Please design the upper end of a scanner box, 200 mm wide. X runs back from the box's front face, Y from its centre plane, Z up from the top edges of its walls.

- Front plate, 10 thick: M3 threads at X 5, Y ±30 and ±80; 3 mm pins at X 5, Y ±55.
- Side walls: M3 threads at X 30 and 80, Y ±96.
- Back sheets: their inside lies at X 98.5, with screw holes at Y ±20, Z 3.25.
- Lead screw at X 52, Y 0: its tail bearing, 15 × 5, starts at Z −0.5. It must float lengthwise and takes no thrust.
- A sensor post stands on top, with M3 threads in its foot at X 87, Y −25 and −17.
- A sensor lead passes at X 74, Y 26, in a grommet for a 12 mm hole.

A rubber bumper under the plate, at X 29, takes 160 N upward. Stay below Z 8. Cleanroom; 120 a year.

The plate closes the box, and it also holds the end of a turning screw in line. I mill it from 6061-T6, so that the pin holes and the bearing seat come from one setting-up of the datum.

Thickness follows from the bearing. A seat 5 mm deep, with an 11 mm relief half a millimetre deeper for the inner ring, leaves a 1 mm skin in a 6.5 mm plate. The bearing starts 0.5 mm below the plate, so it has 0.5 mm to float before the seat's floor. The bore is 15.02 mm for a sliding fit.

One pin gets a round hole. The other gets a slot along Y, so a small error in pin spacing does not jam the plate.

All eight frame screws are countersunk from above, and the post's two from below, which leaves both faces flat. The back sheets' M3 threads enter the rear edge at mid-thickness, with 1.75 mm of metal on either side.

The model, in FreeCAD:

```python
"""Top plate. Z runs up from the box's bottom face: the top edges of the walls, the brief's Z 0, are at 267.5 here."""

import FreeCAD as App
import Part
from FreeCAD import Vector

PIVOT_OFF = 58
CASSETTE_Y = 184  # with the rib, roller, pin and eye sizes below, this only places the sensor post
RIB_OFF = 114
PITCH = {2: 0.4, 2.5: 0.45, 3: 0.5, 4: 0.7, 5: 0.8, 6: 1}
CLEAR = {2: 2.4, 2.5: 2.9, 3: 3.4, 4: 4.5, 5: 5.5}
SUNK_HEAD = 2.24  # ISO 10642: the head is this many diameters across
SLIP = 0.02
DOWEL_SLOT = 0.6
LEAD_IN = 0.5
EDGE = 0.5
WIRE_HOLE_D = 12
B_TAIL = (6, 15, 5)
BASE_T = 70
RECEIVER_Y = 42
ROLLER_OFF = -1
ROLLER_SEAT_D = 12
WAFER_Y = RECEIVER_Y + ROLLER_OFF - ROLLER_SEAT_D / 2 - RIB_OFF
PIN_AT = (-14, WAFER_Y)
PIN_TIP_D = 3
BOX_H, BOX_W, END_T = 274, 200, 6.5
BOX_D = 98.5
SIDE_T = 10
WALL_T = 8
END_SCREWS = [(SIDE_T / 2, y) for y in (-80, -30, 30, 80)] + [(x, side * (BOX_W - WALL_T) / 2) for x in (30, 80) for side in (-1, 1)]
END_DOWELS = [(SIDE_T / 2, y) for y in (-55, 55)]
PANEL_END_Y = 20
SCREW_X = 52
TAIL_RELIEF_D = 11
ARM_X = CASSETTE_Y - BASE_T
SENSOR_POST, PRESENCE_WIRE = (12, 16, 32), (74, 26)
EYE_H = 3.5
EYE_RANGE = 2

UP, DOWN = Vector(0, 0, 1), Vector(0, 0, -1)


# Each hole starts at the point `at` on a face and runs into the part along the unit vector `way`.

def bore(at, way, d, depth, lead=0):
    """A hole with a flat floor, and a lead-in if something is fitted into it."""
    tools = [Part.makeCylinder(d / 2, depth, at, way)]
    if lead:
        tools.append(Part.makeCone(d / 2 + lead, d / 2, lead, at, way))
    return tools


def tapped(at, way, d, depth):
    """A blind thread, drilled three pitches deeper."""
    core, end = d - PITCH[d], depth + 3 * PITCH[d]
    return [
        Part.makeCylinder(d / 2, depth, at, way),
        Part.makeCylinder(core / 2, end, at, way),
        Part.makeCone(core / 2, 0, 0.3 * core, at + way * end, way),
    ]


def sunk(at, way, d, depth):
    """A clearance hole for a countersunk screw."""
    head = SUNK_HEAD * d
    return [
        Part.makeCylinder(CLEAR[d] / 2, depth, at, way),
        Part.makeCone(head / 2, CLEAR[d] / 2, (head - CLEAR[d]) / 2, at, way),
    ]


def slot(x, y, z, length, d, height):
    """An upright slot along Y. length: between the centres of its ends."""
    r, h = d / 2, length / 2
    a, b = Vector(x + r, y - h, z), Vector(x + r, y + h, z)
    c, e = Vector(x - r, y + h, z), Vector(x - r, y - h, z)
    wire = Part.Wire([
        Part.LineSegment(a, b).toShape(),
        Part.Arc(b, Vector(x, y + h + r, z), c).toShape(),
        Part.LineSegment(c, e).toShape(),
        Part.Arc(e, Vector(x, y - h - r, z), a).toShape(),
    ])
    return Part.Face(wire).extrude(Vector(0, 0, height))


POST_FACE = ARM_X + PIN_AT[0] - PIN_TIP_D / 2 - EYE_RANGE - EYE_H
POST_AT = (POST_FACE - SENSOR_POST[0] / 2, PIVOT_OFF + WAFER_Y)
POST_SCREWS = [(POST_AT[0], POST_AT[1] + side * 4) for side in (-1, 1)]


def end_plate(z, outside):
    """The plate with its frame screws' holes, pin holes and edge threads. z: its underside; outside: the places of the frame screws."""
    half = BOX_W / 2
    outline = [(0, EDGE - half), (EDGE, -half), (BOX_D, -half), (BOX_D, half), (EDGE, half), (0, half - EDGE)]
    points = [Vector(x, y, z) for x, y in outline]
    plate = Part.Face(Part.makePolygon(points + points[:1])).extrude(Vector(0, 0, END_T))

    holes = []
    for at in outside:
        holes += sunk(at, DOWN, 3, END_T)
    holes += bore(Vector(*END_DOWELS[0], z), UP, 3 + SLIP, END_T)
    holes.append(slot(*END_DOWELS[1], z, DOWEL_SLOT, 3 + SLIP, END_T))
    for side in (-1, 1):
        holes += tapped(Vector(BOX_D, side * PANEL_END_Y, z + END_T / 2), Vector(-1, 0, 0), 3, 5.5)
    return plate.cut(holes)


plate = end_plate(BOX_H - END_T, [Vector(x, y, BOX_H) for x, y in END_SCREWS])

tail = Vector(SCREW_X, 0, BOX_H - END_T)
holes = bore(tail, UP, B_TAIL[1] + SLIP, B_TAIL[2], LEAD_IN)
holes += bore(tail, UP, TAIL_RELIEF_D, B_TAIL[2] + 0.5)
for x, y in POST_SCREWS:
    holes += sunk(Vector(x, y, BOX_H - END_T), UP, 3, END_T)
holes += bore(Vector(*PRESENCE_WIRE, BOX_H), DOWN, WIRE_HOLE_D, END_T)

result = plate.cut(holes).removeSplitter()
Part.show(result)
```
